- What it does: receives the tube that carries an aircraft's removable outer wing panel.
- The tube is bare 7075-T6 aluminium, 24.9 mm across, and enters 200 mm deep. It must slide by hand, with no more than about 0.1 mm of play.
- Datum: the panel's root plane. The part starts just inboard of it. An M5 lock screw enters from above, 20 mm inboard of the plane.
- Bonded into a plywood root rib, a second rib about 185 mm inboard, and a packer against the spar.
- Room inside the wing: 30 mm across at the tight inner end.
- Load: 205 N m of bending and 420 N of lift from the tube, at the ultimate case.
- Rigged and taken apart every working day, in dust.
- Two an aircraft, so 80 a year.

Bending and lift reach the socket as pressure that is highest at the mouth: 6 × 205,000 / 200² + 4 × 420 / 200 = 39 N per mm of length. On a 25 mm bore that is 1.6 MPa, so a thin tube is enough as long as ribs and packer back it. I take drawn 6061-T6 tube, 28 mm outside and 24 mm inside, sawn to 200 mm. It fits the 30 mm of room and leaves space for glue.

The tube is bored to 24.8 mm and then reamed to 25 mm, which gives the 24.9 mm tube 0.1 mm of play before the two are anodised. Stock drawn to 25 mm would leave the reamer nothing to cut. The outboard mouth has a 0.5 mm countersink, so the tube finds its way in while two people hold the panel.

A bare aluminium bore and a bare tube, slid together every working day in dust, gall and score, and the fit is lost. So I have the socket hard-anodised, 25 µm thick, after the last cut, with a cathode through the bore so that its middle gets the full coat. A hard bore alone would still score a bare tube, so I ask the tube's designer for the same coat on the tube. Half of each coat grows outward, which takes 0.05 mm of the play and leaves 0.05 mm. The socket's coat stays unsealed, because epoxy holds poorly on a sealed one.

The lock screw needs one 6 mm hole through the upper wall only. The socket begins 1.8 mm inboard of the root plane, so the hole lies 18.2 mm from its outer end. The lower wall stays whole.

CAD program (build123d, mm):

```python
"""Centre socket.

The origin is on the axis at the inboard end; z runs outboard and y up. The panel's root plane lies at z = 201.8.
"""

from typing import NamedTuple
from build123d import *

M5_SLEEVE_BORE = 6
SOCKET_D = 28
SOCKET_BORE = 25  # as reamed, before hard anodising
SOCKET_L = 200
SOCKET_LEAD_IN = 0.5
LOCK_Y = -20
X, Y, Z = Vector(1, 0, 0), Vector(0, 1, 0), Vector(0, 0, 1)


def frame(origin, z=Z, x=X):
    """A place whose z points along z, and whose x lies as near to x as it can."""
    z, x = Vector(z).normalized(), Vector(x)
    x = Y if abs(x.normalized().dot(z)) > 0.999 else x
    return Location(Plane(Vector(origin), x_dir=x - z * x.dot(z), z_dir=z))


class Bore(NamedTuple):
    """A drilled hole; the place's z points out of the piece."""

    place: Location
    d: float
    depth: float = 4
    tapped: bool = False

    @property
    def room(self):
        return Solid.make_cylinder(self.d / 2, self.depth + 3, Plane(self.place * Pos(0, 0, -self.depth)))


def drill(bores):
    for bore in bores:
        add(bore.room, mode=Mode.SUBTRACT)


def tube(d, bore, length, bores=()):
    with BuildPart() as piece:
        with BuildSketch():
            Circle(d / 2)
            Circle(bore / 2, mode=Mode.SUBTRACT)
        extrude(amount=length)
        drill(bores)
    return piece.part


def lock_bore(y, d, radius):
    return Bore(frame((0, radius, y), Y), d, 4)


SOCKET_START = 1.8  # the centre sockets begin so far inboard of the panel's root
LOCK_SOCKET_BORE = lock_bore(SOCKET_L + SOCKET_START + LOCK_Y, M5_SLEEVE_BORE, SOCKET_D / 2)

with BuildPart() as socket:
    add(tube(SOCKET_D, SOCKET_BORE, SOCKET_L))
    chamfer(socket.edges().group_by(Axis.Z)[-1].sort_by(SortBy.RADIUS)[0], SOCKET_LEAD_IN)
    drill([LOCK_SOCKET_BORE])

result = socket.part
```
